This housing carries a robot arm on the side of a column head and holds the arm's first drive and its controller; 200 are needed a year, for dry rooms, and the joint gives up to 120 N m in twist and in bending. From the column face (z = 0, angles from +x) it meets a 107 mm face with an 81.9 mm spigot 2 mm high, four M5 threads on the diagonals and a 4 mm dowel at 90°, all on a 98 mm circle; at z = 138 the 74 mm drive enters 24 mm deep, with six radial M3 threads at z = 131.5, every 60° from +x, under a 7 mm rubber band, next to an 82 mm turning shell. An 80 mm controller board lies against z = 7, with M2.5 screws on a 74 mm circle at 30, 150, 210 and 330°; a 52 x 62 mm connector panel sits at y = -44.5 from z = 8, its M3 screws at x = ±21.5 and z = 14 and 64, and a 12 mm push button at z = 87, 300°.

A hollow body with a wide foot, a narrow neck and a flat side suits sand casting in A356: one core makes the whole room, and seats, faces and holes are machined. The outside tapers by 1.1° so that the pattern draws.

The foot is 8 mm thick under the M5 screws, and scallops of 5 mm radius let their heads and a key in. From there the body narrows to 82 mm, flush with the turning shell.

The drive's bore leaves a 4 mm wall, 3.3 mm under the band's groove, and ends on a 1.8 mm shoulder. At 120 N m of twist each of the six radial screws carries 120 / (6 x 0.037) = 540 N. The same moment in bending puts up to 120 / (3 x 0.037) = 1080 N on the outermost screw, along the drive's axis. Both at once make 1210 N, half of the 2400 N that shear an M3 screw of class 8.8.

An 82 mm recess, 7 mm deep, does two jobs: it centres the base on the column's spigot and seats the controller board. Behind the panel a 34 x 53 mm window lets the sockets reach inside and leaves metal on both sides for the four M3 threads.

CAD program (build123d, mm):

```python
"""Base."""

import math
from dataclasses import dataclass
from build123d import *

BEARING_GRIP = 0.01
DOWEL_GRIP, DOWEL_L = 0.02, 10  # a dowel's other hole is H7
LEAD_IN = 0.4
EDGE_BREAK, EDGE_RUN_OUT = 0.4, 0.5  # on cut edges that a hand meets; on a casting the chamfer runs on past the skin
PITCHES = {2: 0.4, 2.5: 0.45, 3: 0.5, 4: 0.7, 5: 0.8, 6: 1}
CLEARANCE = {2: 2.2, 2.5: 2.7, 3: 3.4, 4: 4.5, 5: 5.5, 6: 6.6}
HEAD_D = {2: 3.8, 2.5: 4.5, 3: 5.5, 4: 7, 5: 8.5, 6: 10}  # ISO 4762
SUNK_HEAD = 2.24  # ISO 10642, in thread diameters
BUS_PLUG_AT = 8.5 + 1.5j
PLUG_PITCH = 2.5


@dataclass(eq=False)
class Bus:
    """One size of bus lead: wires to a pole, their gauge, amps without end, the fuse before it, and the bore of its clips and grommets."""

    cores: int
    gauge: int
    amps: float
    fuse: float
    d: float
    signals: tuple = ("CANH", "CANL", "SAFE")

    def __post_init__(self):
        self.pads = ["+24V"] * self.cores + ["GND"] * self.cores + list(self.signals)
        self.pins = ["CANH", *["+24V"] * self.cores, "FUSED", "SAFE", "CANL", *["GND"] * self.cores]  # a thinner lead takes its supply from FUSED
        self.plug_w = (len(self.pins) / 2 - 1) * PLUG_PITCH
        self.plug_at = BUS_PLUG_AT + self.plug_w / 2


TRUNK = Bus(3, 20, 14, 15, 4.5)
SEAM_GAP = 0.25  # each side of the seam; no splash seal lies in it
OUTPUT_T = 10
SCREW_ROW = 6.5  # from the seam to a row of radial screws
PILOT_L = 1.5
SEAL_W = 2
BEARING_W = 4
HOUSING_FLANGE_T = 5
REAR_WALL_T = 5
SEAL_LIP_T = 1
WINDING_L = 2
SOLENOID_L = 5
WHEEL_T = 1.5
MAGNET_T = 1.5
MAGNET_GAP = 2.5
CORD_GROOVE_W = 1.5
POST_WALL = 3
PLUNGER_STROKE = 2
SPRING_BRAKE_L = 8.5


@dataclass(eq=False)
class Module:
    """One size of joint module, and the stations along its axis."""

    name: str
    d: float
    ratio: int
    torque: float
    gear_size: int
    gear_limits: tuple  # N m that the reducer bears without end, and at each start and stop
    watts: int
    motor_torques: tuple  # N m without end, and at peak
    screws: int
    gear_l: float
    ring_w: float
    flex_d: float
    front_wall: float
    stator_d: float
    core_l: float
    rotor_d: float
    chamber_d: float  # the room for brake and encoders, inside the board's posts
    link_circle: float
    link_screw: float
    dish_d: float
    dowel_d: float
    race_d: float
    tilt: float  # N m that the output bearing takes at rest
    grams: dict
    motor_wire: str
    motor_plug_at: complex
    roller_d: float = 3.5
    dowel_angles: tuple = (30, 210)
    track_r: float = 17.5
    bore: float = 9
    tube_d: float = 12
    shaft_d: float = 20
    main_bearing: tuple = ("6704", 20, 27, 4)
    inner_bearing: tuple = ("6701", 12, 18, 4)
    ring_screw: float = 2.5
    spline_screw: float = 3
    radial_screw_l: float = 8
    pin_brake: bool = True
    bus: Bus = TRUNK

    def __post_init__(self):
        self.r, self.shaft_r, self.stator_r, self.flex_r = self.d / 2, self.shaft_d / 2, self.stator_d / 2, self.flex_d / 2
        self.housing_r, self.housing_screw_r, self.chamber_r = self.stator_r + 4, self.stator_r + 2, self.chamber_d / 2
        self.board_screw_r, self.board_r = self.chamber_r + 2, self.chamber_r + 5
        self.hub_r, self.collar_r, self.seat_r = self.shaft_r + 1, self.shaft_r + 1.2, (self.main_bearing[2] - BEARING_GRIP) / 2
        self.ring_screw_r = self.r - HEAD_D[self.ring_screw] / 2 - 0.2
        self.spline_screw_r = self.flex_r + CORD_GROOVE_W + CLEARANCE[self.spline_screw] / 2 + 0.2
        self.cord_r, self.lead_r = self.flex_r + 0.75, self.chamber_r - 1.5
        self.pin_r = round(self.main_bearing[2] / 2 + self.chamber_r) / 2
        self.window_r = self.board_screw_r / 2 + POST_WALL
        self.brake_torque = round((1.5 if self.pin_brake else 2) * self.torque / self.ratio, 2)  # at the motor; never more than the reducer's peak
        self.angles = [90 + 360 * (k + 0.5) / self.screws for k in range(self.screws)]
        self.between = [90 + 180 * (k + 0.5) / self.screws for k in range(2 * self.screws)]
        self.z_gear = -self.gear_l
        self.z_flange = self.z_gear - HOUSING_FLANGE_T
        self.z_motor = self.z_gear - self.front_wall
        self.z_seal = self.z_motor + BEARING_W
        self.z_nose = self.z_seal + SEAL_W + SEAL_LIP_T
        self.z_core = self.z_motor - 0.5 - WINDING_L
        self.z_core_end = self.z_core - self.core_l
        self.z_wall = self.z_core_end - WINDING_L - 1
        self.z_split = self.z_wall - PILOT_L
        self.z_chamber = self.z_wall - REAR_WALL_T
        self.z_magnet = self.z_chamber - (SOLENOID_L + PLUNGER_STROKE if self.pin_brake else SPRING_BRAKE_L) - 0.5
        self.z_clutch = self.z_magnet + 0.3
        self.z_wheel = self.z_clutch + WHEEL_T
        self.z_board = self.z_magnet - MAGNET_T - MAGNET_GAP
        self.z_cam = -1.5
        self.z_shaft = self.z_cam - self.inner_bearing[3] - 1
        self.z_shoulder = self.z_nose + 0.5
        self.z_shaft_end = self.z_magnet + 0.5


LARGE = Module("Large", d=74, ratio=160, torque=60, gear_size=20, gear_limits=(64, 120), watts=264, motor_torques=(0.53, 1.6),
               screws=6, gear_l=19, ring_w=5.5, flex_d=51, front_wall=2, stator_d=58, core_l=18, rotor_d=43, chamber_d=52,
               link_circle=42, link_screw=4, dish_d=30, dowel_d=5, race_d=59, tilt=160, motor_wire="AWG18 PTFE", motor_plug_at=-5.5 - 21.7j,
               grams=dict(ring=143, spline=148, flexspline=36, cam=100, stator=175, rotor=150, track=6))
SEAT_STEP = 1.8
BAND_W = 7
GROOVE_DEPTH = 0.7
BASE_D, BASE_TUBE_D, BASE_L, BASE_FOOT_T, BASE_FLARE_L, BASE_BLEND_R = 107, 82, 138, 8, 70, 150
BASE_CIRCLE, DIAGONALS, SCALLOP_R = 98, (45, 135, 225, 315), 5
BASE_DOWEL_D, BASE_DOWEL_ANGLE = 4, 90
DRAFT = math.tan(math.radians(1.1))
BASE_ROOM_D, BASE_ROOM_Z, CONTROLLER_SEAT_D, CONTROLLER_LEDGE_D, CONTROLLER_Z = 75, (13, 110), 82, 66.4, 7
CONTROLLER_CIRCLE = 74
CONTROLLER_ANGLES = (30, 150, 210, 330)
PAD_Y = -44.5
PAD_W = 52
PANEL_Z = (8, 70)
WINDOW_W, WINDOW_Z, WINDOW_R, WINDOW_DEPTH, PANEL_SCREW_X, PANEL_SCREW_Z = 34, (13, 66), 5, 13, 21.5, (14, 64)
BUTTON_Z = 87
BUTTON_ANGLE = 300
BUTTON_SEAT_R = 41
BUTTON_D = 16
BUTTON_PITCH = 0.75
UP, DOWN = (0, 0, 1), (0, 0, -1)
FROM_FACE = (Align.CENTER, Align.CENTER, Align.MIN)


@dataclass
class Bore:
    """A hole that enters a face at `at`: plain, reamed, tapped, countersunk or counterbored."""

    at: Vector
    along: Vector
    d: float
    depth: float
    blind: bool = False
    reamed: bool = False
    tap: float = 0
    tap_depth: float = 0
    pitch: float = 0
    sink: float = 0
    recess: tuple = ()

    def __post_init__(self):
        self.at, self.along = Vector(self.at), Vector(self.along)

    def moved(self, place):
        return Bore(**{**vars(self), "at": point(place, self.at), "along": way(place, self.along)})


def point(place, p=(0, 0, 0)):
    return (place * Pos(Vector(p))).position


def way(place, v):
    return point(place, v) - place.position


def polar(r, angle, z=0):
    return Vector(r * math.cos(math.radians(angle)), r * math.sin(math.radians(angle)), z)


def tapped(at, along, size, depth, blind=True, pitch=0, **more):
    pitch = pitch or PITCHES[size]
    return Bore(at, along, size - pitch, depth + 2 * pitch * blind, blind, tap=size, tap_depth=depth, pitch=pitch, **more)


def countersunk(at, along, size, depth):
    return Bore(at, along, CLEARANCE[size], depth, sink=round(SUNK_HEAD * size + 0.04, 1))


def dowel_hole(at, along, d, depth, tight=False, blind=True):
    return Bore(at, along, d - DOWEL_GRIP * tight, depth + 0.5 * blind, blind, reamed=True)


def spun(outline, place=Location(), angle=360):
    """The solid that an outline of (r, z) sweeps about z."""
    return place * Solid.revolve(Face(Wire.make_polygon([(r, 0, z) for r, z in outline])), angle, Axis.Z)


def ring(outer, inner, z0, z1):
    return [(inner, z0), (outer, z0), (outer, z1), (inner, z1)]


def chamfered(corners):
    """An outline whose corners (r, z, c) are broken by c."""
    outline = []
    for before, (r, z, *c), after in zip(corners[-1:] + corners, corners, corners[1:] + corners[:1]):
        for other in (before, after) if c else (before,):
            share = c[0] / math.dist((r, z), other[:2]) if c else 0
            outline.append((r + (other[0] - r) * share, z + (other[1] - z) * share))
    return outline


def turn(outline, place=Location(), mode=Mode.ADD):
    add(spun(outline, place), mode=mode)


def drill(holes):
    cutters = []
    for h in holes:
        top, r = -1.5, (h.tap or h.d) / 2
        mouth = [(r, top)]
        if h.sink:
            mouth = [(h.sink / 2 - top, top), (r, h.sink / 2 - r)]
        if h.recess:
            mouth = [(h.recess[0] / 2, top), (h.recess[0] / 2, h.recess[1]), (r, h.recess[1])]
        end = [(r, h.depth + 0.3), (0, h.depth + 0.3)]
        if h.blind:
            end = [(r, h.tap_depth), (h.d / 2, h.tap_depth)] * bool(h.tap) + [(h.d / 2, h.depth), (0, h.depth + 0.3 * h.d)]
        cutters.append(spun([(0, top), *mouth, *end], Plane(h.at, z_dir=h.along).location))
    add(cutters, mode=Mode.SUBTRACT)


def block(x, y, z, mode=Mode.ADD):
    add(Solid.make_box(x[1] - x[0], y[1] - y[0], z[1] - z[0], Plane((x[0], y[0], z[0]))), mode=mode)


def seat_depth(m, side):
    """side: -1 for the shell round a module's housing, 1 for the shell on its output."""
    return OUTPUT_T if side > 0 else -m.z_flange


def seat_holes(m, outer_r, side, place=Location()):
    return [countersunk(polar(outer_r - GROOVE_DEPTH, a, side * SCREW_ROW), -polar(1, a), 3, outer_r - GROOVE_DEPTH - m.r).moved(place) for a in m.angles]


def rim_break(r, z, cone=2):
    """What the chamfer mill takes off the rim of a casting that lies above z."""
    r, z = r + EDGE_RUN_OUT, z + EDGE_BREAK + EDGE_RUN_OUT
    return [(r - cone, z - cone), (r + cone, z - cone), (r, z)]


def cut_seat(m, outer_r, side, place):
    """End face with its chamfer, bore, and the groove in which a band hides the radial screws."""
    depth = seat_depth(m, side)
    bore = chamfered([(0, -9), (outer_r + 1, -9), (outer_r + 1, SEAM_GAP), (m.r, SEAM_GAP, LEAD_IN), (m.r, depth), (0, depth)])
    groove = ring(outer_r + 1, outer_r - GROOVE_DEPTH, SCREW_ROW - BAND_W / 2, SCREW_ROW + BAND_W / 2)
    for outline in (bore, groove, rim_break(outer_r, SEAM_GAP)):
        turn([(r, side * z) for r, z in outline], place, Mode.SUBTRACT)


BASE_SEAT = (LARGE, BASE_TUBE_D / 2, -1, Pos(0, 0, BASE_L) * Rot(0, 0, 180))
PANEL_PLANE = Plane.XZ.offset(-PAD_Y)
BUTTON_PLACE = Plane(polar(BUTTON_SEAT_R, BUTTON_ANGLE, BUTTON_Z), x_dir=UP, z_dir=polar(1, BUTTON_ANGLE)).location


def base_body(stock=0):
    """The base's outside, with stock on its ends and its panel face."""
    foot, tube, pad_end = BASE_D / 2, BASE_TUBE_D / 2, PANEL_Z[1]
    with BuildPart() as body:
        with BuildSketch(Plane.XZ) as side:
            Polygon((0, -stock), (foot + stock * DRAFT, -stock), (foot - BASE_FOOT_T * DRAFT, BASE_FOOT_T), (tube + (BASE_L - BASE_FLARE_L) * DRAFT, BASE_FLARE_L),
                    (tube - stock * DRAFT, BASE_L + stock), (0, BASE_L + stock), align=None)
            fillet(side.vertices().filter_by_position(Axis.Y, BASE_FLARE_L - 1, BASE_FLARE_L + 1), BASE_BLEND_R)
        revolve(axis=Axis.Z)
        for z in (-stock, pad_end):
            lean = (pad_end - z) * DRAFT
            with BuildSketch(Plane.XY.offset(z)):
                Rectangle(PAD_W + 2 * lean, stock + lean * bool(stock) - PAD_Y, align=(Align.CENTER, Align.MAX))
        loft()
        with Locations(*(polar(BASE_CIRCLE / 2, a, BASE_FOOT_T) for a in DIAGONALS)):
            Cone(SCALLOP_R, SCALLOP_R + BASE_FLARE_L * DRAFT, BASE_FLARE_L, align=FROM_FACE, mode=Mode.SUBTRACT)
    return body.part


def base_room_outline(past=1):
    ledge, neck, room, (z0, z1) = CONTROLLER_LEDGE_D / 2, LARGE.r - SEAT_STEP, BASE_ROOM_D / 2, BASE_ROOM_Z
    return [(0, -past), (ledge, -past), (ledge, z0), (room, z0 + 4), (room, z1 - 4), (neck, z1), (neck, BASE_L + past), (0, BASE_L + past)]


def panel_screws():
    return [(x, z) for x in (-PANEL_SCREW_X, PANEL_SCREW_X) for z in PANEL_SCREW_Z]


def base_holes():
    return ([Bore(polar(BASE_CIRCLE / 2, a), UP, CLEARANCE[5], BASE_FOOT_T) for a in DIAGONALS]
            + [dowel_hole(polar(BASE_CIRCLE / 2, BASE_DOWEL_ANGLE), UP, BASE_DOWEL_D, DOWEL_L / 2)]
            + [tapped(polar(CONTROLLER_CIRCLE / 2, a, CONTROLLER_Z), UP, 2.5, 5.2) for a in CONTROLLER_ANGLES]
            + [tapped((x, PAD_Y, z), (0, 1, 0), 3, 6) for x, z in panel_screws()]
            + [tapped((0, 0, 1), DOWN, 12, 5.5, blind=False, pitch=BUTTON_PITCH, recess=(BUTTON_D + 0.5, 1)).moved(BUTTON_PLACE)] + seat_holes(*BASE_SEAT))


body = base_body()
with BuildPart() as base:
    add(body)
    turn(base_room_outline(), mode=Mode.SUBTRACT)
    cut_seat(*BASE_SEAT)
    turn([(0, 0), (CONTROLLER_SEAT_D / 2 + LEAD_IN, 0), (CONTROLLER_SEAT_D / 2, LEAD_IN), (CONTROLLER_SEAT_D / 2, CONTROLLER_Z), (0, CONTROLLER_Z)], mode=Mode.SUBTRACT)
    block((-BASE_D, BASE_D), (-BASE_D, PAD_Y), (0, BASE_L), Mode.SUBTRACT)
    turn(rim_break(BASE_D / 2, 0), mode=Mode.SUBTRACT)
    with BuildSketch(Plane.YZ):
        Polygon(*((-y, z) for y, z in rim_break(-PAD_Y, 0)), align=None)
    extrude(amount=BASE_D / 2, both=True, mode=Mode.SUBTRACT)
    with BuildSketch(PANEL_PLANE), Locations((0, sum(WINDOW_Z) / 2)):
        RectangleRounded(WINDOW_W, WINDOW_Z[1] - WINDOW_Z[0], WINDOW_R)
    extrude(amount=-WINDOW_DEPTH, mode=Mode.SUBTRACT)
    drill(base_holes())

result = base.part
```
